Front half of a drone's tilting camera head, 200,000 a year. Datum: craft's middle plane x = 0, ground z = 0, y toward the tail.

- Tilt axis: across, at y -64.5, z 19.3; level to 90° down, never touching the ground.
- Bearings: bore 9.2, each side: rear halves x 18.5 to 21, front halves only to x 19.8. The rear halves end in flat tips in the axis plane, 4.6 to 5.7 above and below the axis, for use as end stops.
- Rear half: meets at y -64.5; 1.4 screws from behind at x 0, z 8 and 31.5.
- Camera: body 8 x 8, front at y -70.2, barrel 6.2 x 2, centred at z 15.
- Two dummy lenses, 7.4 across, at x ±7.4, z 29.1, flanges seated from behind at y -71.4, standing 1.85 forward.
- Three clear windows of 0.3 film cover all lenses.
- Drive: an O-ring of 1 mm cord on a 4 mm drum at x 5.1. It needs 15% squeeze and slips at 10 mN m. The 6 mm motor runs outward from x 6.

Everything here can open forward or backward, so the half is one ABS moulding pulled along y, with walls of about 0.95.

Ground clearance shapes the underside. The axis is 19.3 up, so the lowest front corner must stay well within that radius. The underside slopes up toward the face, which keeps the corner about 17.8 from the axis and 1.5 off the ground.

Half-journals 9 across reach x ±21. On the end of each, a quadrant of radius 6 stands in front of and above the axis. It meets the upper tip when level and the lower tip after 90°. At clutch slip the stop sees 10 / 5.2 = 1.9 N.

A rib holds half of a 5.7 bore, 1.7 wide, which squeezes the ring between the drum and the head.

The windows sit on ledges at y -73.4 and -72.7, the upper pair just clear of the dummies. A flared hood opens the real lens's view. The two screw bosses stand 0.5 proud to locate the rear half.

The model, in CadQuery:

```python
"""Camera front."""

import math
import cadquery as cq

WALL = 0.95
DRAFT = 1.0
SMALL, LARGE = 1.4, 1.7  # thread-forming screws
PILOT = {SMALL: 1.1, LARGE: 1.35}
BOSS = {SMALL: 3.0, LARGE: 3.6}
TILT_Y = -64.5
TILT_Z = 19.3
HEAD = [(12.1, 36.5), (15.7, 32), (14.6, 20.5), (13.6, 6.4), (9.8, 2.6)]  # (x, z) where its halves meet
FACE = [(11.7, 36.3), (15.3, 31.8), (12.3, 20.5), (11.6, 6.7), (8.6, 3)]
PROW, PROW_SLOPE = (-77.3, 36.3), (0.17, 0.075)  # the face's foremost point (y, z), and its fall along x and z
HEAD_FLOOR = -71.4
JAW = (-71.2, 2.85, 0.57)  # the underside rises from this (y, z) at this slope, so that the tilting head stays 1.5 off the ground
UPPER_WINDOW = [(0.65, 35.2, 0.5), (11.1, 35.2, 0.7), (14, 31.6, 0.7), (11.3, 21.7, 0.5), (0.65, 24, 0.5)]
LOWER_WINDOW = [(0, 22.7, 1), (-10.9, 20.3, 0.5), (-10.3, 8, 0.6), (10.3, 8, 0.6), (10.9, 20.3, 0.5)]
UPPER_LEDGE = -73.4
LOWER_LEDGE = -72.7
UPPER_LENS, LOWER_LENS_Z, LENS_D = (7.4, 29.1), 15, 7.4
MODULE_W = 8
BARREL_D = 6.2
MODULE_Y = -70.2
HEAD_SCREWS = (31.5, 8)
TRUNNION_D, TRUNNION_X, JOURNAL_D, JOURNAL_X = 16, 18.3, 9, 21  # the stop on each journal's end runs 0.2 clear of the bearing's front half
DRUM_D = 4
CLUTCH_SEAT = (4.15, 5.85)
RING_CORD = 1
RING_SQUEEZE = 0.15


def spot(u, v, w, along="z"):
    """A point of a sketch that lies across that axis at w: (x, y) across z, (x, z) across y, (y, z) across x."""
    return cq.Vector(*{"z": (u, v, w), "y": (u, w, v), "x": (w, u, v)}[along])


def polar(r, angle, about=(0, 0)):
    return about[0] + r * math.cos(math.radians(angle)), about[1] + r * math.sin(math.radians(angle))


def lean(height, draft=DRAFT):
    return abs(height) * math.tan(math.radians(draft))


def rect(u0, u1, v0, v1, r=0):
    return [(u0, v0, r), (u1, v0, r), (u1, v1, r), (u0, v1, r)]


def flipped(corners):
    return [(-c[0], *c[1:]) for c in reversed(corners)]


def both(corners):
    """A half outline and its mirror image."""
    return [*corners, *flipped(corners)]


def round_off(corners, r):
    return [(c[0], c[1], r) for c in corners]


def inset(corners, by):
    """Corners (u, v, radius) moved inward."""
    points = [cq.Vector(c[0], c[1]) for c in corners]
    ways = [(b - a).normalized() for a, b in zip(points, points[1:] + points[:1])]
    hand = math.copysign(1, sum(a.cross(b).z for a, b in zip(points, points[1:] + points[:1])))
    out = []
    for k, (c, p) in enumerate(zip(corners, points)):
        a, b = ways[k - 1], ways[k]
        turn, side = a.cross(b).z * hand, cq.Vector(-a.y, a.x) * hand
        q = p + side * by - a * (by * turn / (1 + a.dot(b)))
        r = c[2] if len(c) > 2 else 0
        out.append((q.x, q.y, r and max(r - math.copysign(1, turn) * by, 0.2)))
    return out


def outline(corners, w, along="z"):
    """A closed wire through corners (u, v, radius)."""
    points, ends = [spot(c[0], c[1], w, along) for c in corners], []
    for k, (c, p) in enumerate(zip(corners, points)):
        r = c[2] if len(c) > 2 else 0
        if not r:
            ends.append((p, p, None))
            continue
        a, b = (points[k - 1] - p).normalized(), (points[(k + 1) % len(points)] - p).normalized()
        half = a.getAngle(b) / 2
        back = r / math.tan(half)
        start, end = p + a * back, p + b * back
        middle = p + (a + b).normalized() * (r / math.sin(half) - r)
        ends.append((start, end, cq.Edge.makeThreePointArc(start, middle, end)))
    edges = []
    for (_, end, arc), (start, _, _) in zip(ends, ends[1:] + ends[:1]):
        if arc is not None:
            edges.append(arc)
        if (start - end).Length > 1e-5:
            edges.append(cq.Edge.makeLine(end, start))
    return cq.Wire.assembleEdges(edges)


def stack(levels, along="z"):
    """A solid ruled through (w, corners)."""
    return cq.Solid.makeLoft([outline(corners, w, along) for w, corners in levels], True)


def prism(corners, w0, w1, draft=0, along="z"):
    """The outline stands at w0 and leans in by the draft on its way to w1."""
    if not draft:
        return cq.Solid.extrudeLinear(cq.Face.makeFromWires(outline(corners, w0, along)), spot(0, 0, w1 - w0, along))
    return stack([(w0, corners), (w1, inset(corners, lean(w1 - w0, draft)))], along)


def slab(x0, x1, y0, y1, z0, z1):
    return cq.Solid.makeBox(abs(x1 - x0), abs(y1 - y0), abs(z1 - z0), cq.Vector(min(x0, x1), min(y0, y1), min(z0, z1)))


def turned(profile, at=(0, 0), along="z", w=0):
    """A profile of (radius, height, corner radius) revolved about that axis."""
    face = cq.Face.makeFromWires(outline(profile, 0, "y"))
    solid = cq.Solid.revolve(face, 360, cq.Vector(0, 0, 0), cq.Vector(0, 0, 1))
    return solid.moved(cq.Location(cq.Plane(spot(*at, w, along), normal=spot(0, 0, 1, along))))


def post(at, d, root, tip, draft=0.5, along="z"):
    """A boss or a hole, d across at its tip and wider by the draft toward its root."""
    return turned([(0, root), (d / 2 + lean(tip - root, draft), root), (d / 2, tip), (0, tip)], at, along)


def pair(shape):
    return [shape, shape.mirror("YZ")]


def one(shape):
    return max(shape.Solids(), key=lambda s: s.Volume())


def group(shapes):
    return cq.Workplane().newObject(shapes)


def prow_form(back=0):
    """All that lies ahead of the camera's face."""
    (y, z), (across, down) = PROW, PROW_SLOPE
    levels = []
    for h in (-5, 45):
        tip = y + back + (z - h) * down
        levels.append((h, [(0, tip), (30, tip + 30 * across), (30, -100), (-30, -100), (-30, tip + 30 * across)]))
    return stack(levels)


def head_form(wall=0):
    """The camera head's front half, without the trunnions."""
    body = stack([(TILT_Y, inset(both(round_off(HEAD, 1.5)), wall)), (-78, inset(both(round_off(FACE, 1.2)), wall + 0.1))], "y")
    y, z, slope = JAW
    lift = wall * math.hypot(1, slope)
    jaw = prism([(y + 8, z + lift - 8 * slope), (y - 10, z + lift + 10 * slope), (y - 10, -10), (y + 8, -10)], -20, 20, along="x")
    return one(body.cut(prow_form(wall)).clean().cut(jaw).clean())


def sides(at):
    return [(at[0], at[1]), (-at[0], at[1])]


def pilot(at, screw, mouth, end, along="z"):
    """The hole for a thread-forming screw, with its lead-in."""
    way, r, taper = math.copysign(1, end - mouth), PILOT[screw] / 2, lean(end - mouth, 0.3)
    return turned([(0, mouth - way), (r + 0.2, mouth - way), (r + 0.2, mouth), (r + taper, mouth + way * 0.3), (r - taper, end), (0, end)], at, along)


def trunnions(wall=0):
    r, j = TRUNNION_D / 2 - wall, JOURNAL_D / 2 - wall * 1.1
    half = [(r, TRUNNION_X - wall - 0.2, 0.6 - wall / 3), (j, TRUNNION_X - wall), (j, JOURNAL_X + wall), (0, JOURNAL_X + wall)]
    return turned([*half, *[(c[0], -c[1], *c[2:]) for c in half[::-1]]], (TILT_Y, TILT_Z), "x")


def hood(wall=0):
    """The flared recess round the working lens."""
    throat = [(*polar(BARREL_D / 2 + 1.3, a, (0, LOWER_LENS_Z)), 2.5) for a in (90, 160, 230, 310, 20)]
    return stack([(LOWER_LEDGE - 0.01 + wall, inset(LOWER_WINDOW, 0.9 - wall)), (MODULE_Y - WALL + wall, inset(throat, -wall * 1.5))], "y")


def head_floor(wall):
    """The wall behind the three windows."""
    low, seat = LOWER_WINDOW[2][1] - wall, (0, LOWER_LENS_Z)
    return [prism(rect(-20, 20, low - lean(6), 50), PROW[0], HEAD_FLOOR - WALL + wall, DRAFT, "y"),
            turned([(0, HEAD_FLOOR - WALL), (5 + 3 * wall, HEAD_FLOOR - WALL), (4 + 1.5 * wall, MODULE_Y - WALL + wall), (0, MODULE_Y - WALL + wall)], seat, "y"), hood(wall)]


def clutch_seat(root):
    """A rib from that wall to the halves' meeting face, with half of the bore in which the clutch ring is squeezed."""
    d = DRUM_D + 2 * RING_CORD * (1 - RING_SQUEEZE)
    rib = prism(rect(*CLUTCH_SEAT, TILT_Z - d / 2 - 1.2, TILT_Z + d / 2 + 1.2), TILT_Y, root, -0.5, "y")
    return one(rib.cut(post((TILT_Y, TILT_Z), d, 0, 10, 0, "x")).clean())


ahead = slab(-40, 40, -90, TILT_Y, -10, 50)
inner = head_floor(WALL) + [post((0, z), BOSS[SMALL], PROW[0], TILT_Y + 1, 0.5, "y") for z in HEAD_SCREWS]
inner += pair(prism(rect(MODULE_W / 2 + 0.1, MODULE_W / 2 + 1.1, LOWER_LENS_Z - 2.5, LOWER_LENS_Z + 2.5), HEAD_FLOOR - 0.5, MODULE_Y + 2, 0.5, "y"))
hollow = one(head_form(WALL).fuse(trunnions(WALL)).clean()).cut(*inner).clean()
quadrant = post((TILT_Y, TILT_Z), JOURNAL_D + 3, JOURNAL_X - 1, JOURNAL_X, 0, "x").intersect(slab(0, 30, -90, TILT_Y, TILT_Z, 50))

front = (
    cq.Workplane(obj=head_form())
    .union(one(trunnions().intersect(ahead).clean()))
    .union(group(pair(one(quadrant))))  # meets the tips of the bearings' rear halves
    .cut(group(hollow.Solids()))
    .union(clutch_seat(HEAD_FLOOR - 0.3))
    .cut(group(pair(prism(UPPER_WINDOW, UPPER_LEDGE, -79, -DRAFT, "y")) + [prism(LOWER_WINDOW, LOWER_LEDGE, -79, -DRAFT, "y"), hood()]))
    .cut(group(pair(prism(inset(UPPER_WINDOW, 1), UPPER_LEDGE - 0.1, HEAD_FLOOR - WALL, 15, "y"))))
    .cut(group([post(at, LENS_D + 0.1, -74, -71, 0, "y") for at in sides(UPPER_LENS)] + [post((0, LOWER_LENS_Z), BARREL_D + 0.2, -73, -69, 0, "y")]))
    .union(group([post((0, z), BOSS[SMALL] - 0.1, TILT_Y - 0.1, TILT_Y + 0.5, 3, "y") for z in HEAD_SCREWS]))
    .cut(group([pilot((0, z), SMALL, TILT_Y + 0.5, TILT_Y - 4.2, "y") for z in HEAD_SCREWS]))
)

result = front
```
